The front body of a drive tray carries its lever, catch and button and lets cooling air through. Datum: centre line, underside, and front plane of two steel ears. M2 × 6 screws come through the ears and a 0.2 mm metal screen at ±31.6 mm, 7.6 mm up; the screen wraps the body above and below. On top it has two windows that snap over barbs, an M2 × 5 screw from above, 29.5 mm right and 4.5 mm forward, and four sprung fingers whose tips need room to dip into the body. The lever, 10.3 mm high, turns on a 2.5 mm pin 28.6 mm right and 13.7 mm forward, opens 65 degrees and loads the pin with 250 N rearward. The catch's pin, also 2.5 mm, is 10.5 mm left and 15.5 mm forward. Both pins have 4 × 0.8 mm heads. A 13 mm round button, 23 mm left at mid height, moves 2.5 mm against a spring. Light rods, 1.1 × 1.4 mm, arrive 36.5 mm left, 8.5 and 11.2 mm up. The bay allows 16.6 mm of height, and 38.5 mm to the left. V-0; 200,000 a year.

So many rooms and seats in one body call for injection moulding, in PC-ABS V0. The mould parts at mid height; a front slide forms the rooms of lever and button, a rear slide the air chamber and the holes for the ears' screws. The upper half forms the hole for the screw from above. The body is 16.4 mm high with 1.2 mm roof and floor.

That is thin for the lever's pin, so pads thicken both to 2.6 mm at the pins. Under the pin's head 1.75 mm is left: 125 N / (2.5 × 1.75) ≈ 29 MPa, which the plastic takes. The pin holes are 0.05 mm tight.

The button's tunnel is 13.4 mm square, so air passes the round button at its corners into a chamber behind. A post there seats the spring and stops the button. Webs in the lever's room stop the shut lever and hold its spring's leg; a slanted face stops it at 65 degrees. Tapered windows guide the rods' ends. Bosses of 4.2 mm with 1.7 mm pilot holes take the screws.

The model, in CadQuery:

```python
"""Bezel. Body of the front end: the lever's room on the right, the button's tunnel and the light windows on the left."""

import math
import cadquery as cq

DRAFT, PLAY, ROOT_R = 0.5, 0.2, 0.3
GATE_ROOM = 0.4  # the depth of a relief that clears the stub of a neighbour's gate
SHEET = 0.8
INSIDE = 70.3  # takes an SFF-8201 drive, 69.85 wide
SIDE_X = INSIDE / 2 + SHEET
EAR_X = 28.3
FIX_X = 31.6
FIX_Z = 7.6
PIPE_W = 1.1
PIPE_ZS = (8.5, 11.2)
GROOVE = PIPE_W + 0.1
PIPE_WINDOW = (1.6, 1.9)
PIPE_FUNNEL = 6
PIPE_X = -SIDE_X - GROOVE / 2
HEIGHT = 16.4
MID = HEIGHT / 2
FOIL, FOIL_R, SUNK = 0.2, 0.8, 0.1
SHIELD_TOP = HEIGHT - SUNK  # only the fingers stand above the bezel
SHIELD_W, SHIELD_D, NOTCH, FLANGE_R = 68.4, 20.3, (31, 17.8), 0.5
UPPER = [(-SHIELD_W / 2, SHIELD_D), (NOTCH[0], SHIELD_D), NOTCH, (SHIELD_W / 2, NOTCH[1])]  # the flange's free edge
LOWER = [(-SHIELD_W / 2, NOTCH[1]), UPPER[-1]]  # this flange meets the next tray's fingers, and ends behind a lip
FINGERS, FINGER_W, FINGER_GAP = (-30, -9.7, 5.6, 22.2), 4.2, 0.4
FINGER_CREST = 9.5
FINGER_TIP = 12.6
BARBS = [((-19.7, 7.9), 6.6, 7.2, 0.4), ((13.4, 12.1), 5.8, 3.4, 1.2)]  # their windows: middle, width, length, corner
TOP_SCREW, DIMPLE_D = (29.5, 4.5), 4.1
PIVOT = (28.6, 13.7)
FACE_Y = 20.5
BUTTON_X = -23
BUTTON_D = 13
TRAVEL = 2.5
CATCH_PIN = (-10.5, 15.5)
CATCH_H = 4
KNOB = (-11, TRAVEL / 2)
KNOB_R = 1.25
REST_Y = KNOB[1] + KNOB_R + 0.15  # the tail's edge that rests on the bezel
BEZEL_LEFT, BEZEL_RIGHT = -38.4, 37.2
CHEEK_X, CHEEK_REAR, CHEEK_Y, EDGE_R = -30.4, 3.4, 22.3, 1
WALL, CHAMBER_X, DUCT_X = 1.2, -37.5, -35.45  # the light pipes run between these two
SEAT = SHIELD_TOP - FOIL
LOW, HIGH = HEIGHT - SEAT + WALL, SEAT - WALL
TUNNEL_X = (BUTTON_X - BUTTON_D / 2 - PLAY, BUTTON_X + BUTTON_D / 2 + PLAY)  # square, so that air passes the button
INLET_X, INLET_Y, PLENUM_Y = (-34.4, -31.4), 11.5, 4.5  # an inlet in the cheek, and a way for air to all vents
GATE_WAY = (3, TRAVEL + 1.5)  # width and length of a relief in the tunnel's left wall, for the button's gate
POST_T, PEG = 1.8, (3.2, 1.5)  # the post that seats the button's spring
STOP_X, LEG_X, PAD_W, PAD_GAP = 5.7, 20.9, 5.5, 0.15  # webs and thrust pads in the lever's room
BOSS_D, BOSS_L, PILOT_D, PILOTS = 4.2, 7.8, 1.7, ((-FIX_X, 9.5), (FIX_X, 6.6))  # x and depth of each pilot hole
BARB_GAP = 0.35
FINGER_ROOM = (FINGER_CREST + PLAY, FINGER_TIP + 0.5)  # windows that the fingers' tips dive into
CLAW = [(9, 0.6), (12.4, 1.5), (12.4, 3), (7, 4.7)]
LEVER_H = 10.3
OPEN = 65
HUB_R = 3.6
PIN_D = 2.5
PIN_HEAD = (4, 0.8)
PIN_GRIP = 0.05
PUSH_D = 4.5
WIRE = 0.7
COIL_R = 2
COIL_OUT = COIL_R + WIRE / 2
TOP_SCREW_L = 5


def across(y):
    """The upright plane at y, with x and z as its axes; it faces the rear."""
    return cq.Workplane("XZ", origin=(0, y, 0))


def span(u0, u1, v0, v1):
    """A rectangle as a sketch, by its sides."""
    return cq.Sketch().polygon([(u0, v0), (u1, v0), (u1, v1), (u0, v1), (u0, v0)])


def flange(edge, grow=0):
    """A flange of the shield in plan, by its free edge; grown, it is the flange's seat on the bezel."""
    corners = [(x + math.copysign(grow, x), y + grow) for x, y in edge[::-1]]
    start = (corners[-1][0], 0)
    plan = cq.Sketch().polygon([start, (corners[0][0], 0), *corners, start])
    return plan.vertices("not <Y").fillet(FLANGE_R)


def duct(x0, x1, y0, y1, z=(LOW, HIGH)):
    """A room with round corners, as a solid to be cut away; its core enters at y0 and ends at y1."""
    core = span(x0, x1, *z).vertices().fillet(2 * ROOT_R)
    return across(y0).placeSketch(core).extrude(y0 - y1, taper=DRAFT)


def bezel_front_rooms():
    """The cheek's inlet, the button's tunnel, and the lever's room, which runs right through and is open on the claws' side."""
    room = (
        duct(*INLET_X, CHEEK_Y, INLET_Y)
        .union(duct(*TUNNEL_X, FACE_Y, PLENUM_Y))
        .union(duct(TUNNEL_X[1] + WALL, BEZEL_RIGHT + 1, FACE_Y, FOIL))
        .union(duct(TUNNEL_X[0] - GATE_ROOM, BUTTON_X, FACE_Y, FACE_Y - GATE_WAY[1],
                    (MID - GATE_WAY[0] / 2, MID + GATE_WAY[0] / 2)))
    )
    room = room.cut(across(PLENUM_Y).center(BUTTON_X, MID).circle(PEG[0] / 2).extrude(-PEG[1], taper=20))
    # rear wall and screw boss in front of the right ear
    room = room.cut(across(FOIL).placeSketch(span(EAR_X, BEZEL_RIGHT + 1, LOW, HIGH)).extrude(-1.5 * WALL))
    room = room.cut(across(FOIL).center(FIX_X, FIX_Z).circle(BOSS_D / 2).extrude(-BOSS_L, taper=DRAFT))
    # boss of the shield screw
    boss = span(TOP_SCREW[0] - BOSS_D / 2, TOP_SCREW[0] + BOSS_D / 2, SEAT - TOP_SCREW_L, HEIGHT)
    room = room.cut(across(FOIL).placeSketch(boss).extrude(FOIL - TOP_SCREW[1] - BOSS_D / 2, taper=DRAFT))
    # thrust pads over and under the eyes of lever and catch
    for x, y in (PIVOT, CATCH_PIN):
        for z0, z1 in ((0, MID - LEVER_H / 2 - PAD_GAP), (MID + LEVER_H / 2 + PAD_GAP, HEIGHT)):
            pad = span(x - PAD_W / 2, x + PAD_W / 2, z0, z1)
            room = room.cut(across(FOIL).placeSketch(pad).extrude(-y - HUB_R, taper=DRAFT))
    # webs: one is the shut stop, the other takes the spring's fixed leg
    for x, end in ((STOP_X, FACE_Y), (LEG_X, PIVOT[1] - COIL_OUT)):
        root = WALL / 2 + (end - FOIL) * math.tan(math.radians(DRAFT))
        web = (
            cq.Workplane("XY")
            .polyline([(x - root, FOIL), (x + root, FOIL), (x + WALL / 2, end), (x - WALL / 2, end)])
            .close()
            .extrude(HEIGHT)
        )
        room = room.cut(web)
    # open stop, slanted to meet the backs of the claws
    c, s = math.cos(math.radians(OPEN)), math.sin(math.radians(OPEN))
    edge = [cq.Vector(PIVOT[0] + x * c + y * s, PIVOT[1] - x * s + y * c) for x, y in CLAW[:2]]
    a, b = (edge[0] + (edge[1] - edge[0]) * share for share in (0.1, 0.85))
    stop = (
        cq.Workplane("XY")
        .polyline([(a.x - 0.6, 0), (b.x + 0.1, 0), (b.x, b.y), (a.x, a.y), (a.x - 0.5, a.y)])
        .close()
        .extrude(HEIGHT)
    )
    return room.cut(stop)


def bezel_chamber():
    """The rear chamber, which feeds the left vents; from it run the light pipes' duct and a slot for the catch's tail."""
    slot_x, slot_z = (TUNNEL_X[1] - 1, TUNNEL_X[1] + WALL + 1), (MID - CATCH_H / 2 - 0.35, MID + CATCH_H / 2 + 0.35)
    funnel = 2 * WALL * math.tan(math.radians(PIPE_FUNNEL))
    chamber = (
        across(CHEEK_Y - WALL)
        .pushPoints([(PIPE_X, z) for z in PIPE_ZS])
        .rect(PIPE_WINDOW[0] + funnel, PIPE_WINDOW[1] + funnel)
        .extrude(-WALL, taper=PIPE_FUNNEL)
        .intersect(duct(CHAMBER_X, DUCT_X, FOIL, CHEEK_Y))
    )
    for right, end in ((slot_x[1], PLENUM_Y), (INLET_X[1], INLET_Y), (DUCT_X, CHEEK_Y - WALL)):
        chamber = chamber.union(duct(CHAMBER_X, right, FOIL, end))
    chamber = chamber.union(duct(*slot_x, FOIL, CATCH_PIN[1] + REST_Y, slot_z))
    chamber = chamber.cut(
        across(INLET_Y).center(-FIX_X, FIX_Z).circle(BOSS_D / 2 + 0.1).extrude(INLET_Y - FOIL, taper=DRAFT)
    )
    # the post seats the button's spring, and stops its rim
    post = across(PLENUM_Y).center(BUTTON_X, MID)
    chamber = chamber.cut(post.rect(WALL, HEIGHT).extrude(POST_T, taper=DRAFT, combine=False))
    return chamber.cut(
        across(PLENUM_Y).center(BUTTON_X, MID).circle(PUSH_D / 2 + PLAY).extrude(POST_T, taper=DRAFT)
    )


lean = MID * math.tan(math.radians(DRAFT))
bezel = (
    across(CHEEK_Y)
    .polyline([(BEZEL_LEFT + lean, 0), (BEZEL_RIGHT - lean, 0), (BEZEL_RIGHT, MID), (BEZEL_RIGHT - lean, HEIGHT),
               (BEZEL_LEFT + lean, HEIGHT), (BEZEL_LEFT, MID)])
    .close()
    .extrude(CHEEK_Y - FOIL)
    .edges("|Y and (>Z or <Z)")
    .fillet(EDGE_R)
)
for sides in ((CHEEK_X, BEZEL_RIGHT, FACE_Y, CHEEK_Y), (BEZEL_LEFT, -SIDE_X + 0.1, 0, CHEEK_REAR)):
    bezel = bezel.cut(cq.Workplane("XY").placeSketch(span(*sides)).extrude(HEIGHT))

# seat of the shield, with room for its bends, fingers and dimple, and a barb for each of its windows
for edge, z in ((LOWER, 0), (UPPER, SEAT)):
    bezel = bezel.cut(cq.Workplane("XY", origin=(0, 0, z)).placeSketch(flange(edge, PLAY)).extrude(HEIGHT - SEAT))
bezel = bezel.cut(
    cq.Workplane("YZ")
    .pushPoints([(FOIL, HEIGHT - SEAT), (FOIL, SEAT)])
    .polygon(4, 2 * 0.7 * FOIL_R)
    .extrude(SHIELD_W / 2 + PLAY, both=True)
)
bezel = bezel.cut(
    cq.Workplane("XY", origin=(0, 0, SEAT))
    .pushPoints([(x, sum(FINGER_ROOM) / 2) for x in FINGERS])
    .rect(FINGER_W + 2 * FINGER_GAP, FINGER_ROOM[1] - FINGER_ROOM[0])
    .extrude(-WALL - PLAY)
)
bezel = (
    bezel.copyWorkplane(cq.Workplane("XY", origin=(0, 0, SEAT)))
    .pushPoints([TOP_SCREW])
    .cboreHole(PILOT_D, DIMPLE_D + 4 * FOIL, FOIL, TOP_SCREW_L + PLAY)
)
for (x, y), width, length, corner in BARBS:
    face = y + length / 2 - BARB_GAP
    bezel = bezel.union(
        cq.Workplane("YZ", origin=(x, 0, 0))
        .polyline([(face - length + 1, SEAT), (face, SEAT), (face, HEIGHT), (face - 1, HEIGHT)])
        .close()
        .extrude(width / 2 - max(corner, 0.7), both=True)
    )

bezel = bezel.cut(bezel_front_rooms()).cut(bezel_chamber())

# tight holes for both pins, with recesses for their heads, and the screws' pilot holes
for radius, depth in (((PIN_D - PIN_GRIP) / 2, HEIGHT), (PIN_HEAD[0] / 2 + PLAY, PIN_HEAD[1] + 0.05)):
    bezel = bezel.cut(
        cq.Workplane("XY", origin=(0, 0, HEIGHT - SEAT))
        .pushPoints([PIVOT, CATCH_PIN])
        .circle(radius)
        .extrude(depth)
    )
for x, depth in PILOTS:
    bezel = bezel.cut(across(FOIL).center(x, FIX_Z).circle(PILOT_D / 2).extrude(-depth, taper=DRAFT))

result = bezel
```
